Four of these are the feet of a quadcopter that weighs 10 kg loaded, one toward each end of its two skids. Each skid is an 18 mm tube that ends 236 mm from its middle, where a rubber cap 34 mm across is pushed in; a leg clamp 24 mm across surrounds the tube up to 75 mm from the middle, and it must stay off flat ground. A hard landing on one skid puts 147 N on each foot, the ground may be wet, gritty or hot from the sun, and worn feet are changed by the user, so the yearly need is 1,200 and some spares.

The foot has to soften a landing and cost little to replace. A plain length of foam tube does both, sawn from stock with no tool to pay for.

The outside is 35 mm, so the foam stands 17.5 mm from the tube's axis and the clamp only 12. The foam can be squeezed by 5.5 mm before the clamp touches the ground; after 0.5 mm the rubber cap touches too and takes a share.

The bore is 17.5 mm on an 18 mm tube. That grip holds the foot without glue, and a user can still pull it off once the cap is out.

At 156 mm it fills the tube from its end to 5 mm short of the clamp. The cap, 34 mm across, covers nearly the whole end face and keeps the foot from creeping off. Whether the chosen foam stops 147 N within 5.5 mm is for a drop test.

CAD program (CadQuery, mm):

```python
"""Skid sleeve. z = 0 is its inner end, 80 mm from the skid's middle; z runs out along the tube to the cap."""

import cadquery as cq

SLEEVE_D = 35
SKID_D = 18
SKID_L = 472
SLEEVE_FROM = 80
SLEEVE_L, SLEEVE_BORE = SKID_L / 2 - SLEEVE_FROM, SKID_D - 0.5

result = (
    cq.Workplane("XY")
    .circle(SLEEVE_D / 2)
    .circle(SLEEVE_BORE / 2)
    .extrude(SLEEVE_L)
)
```
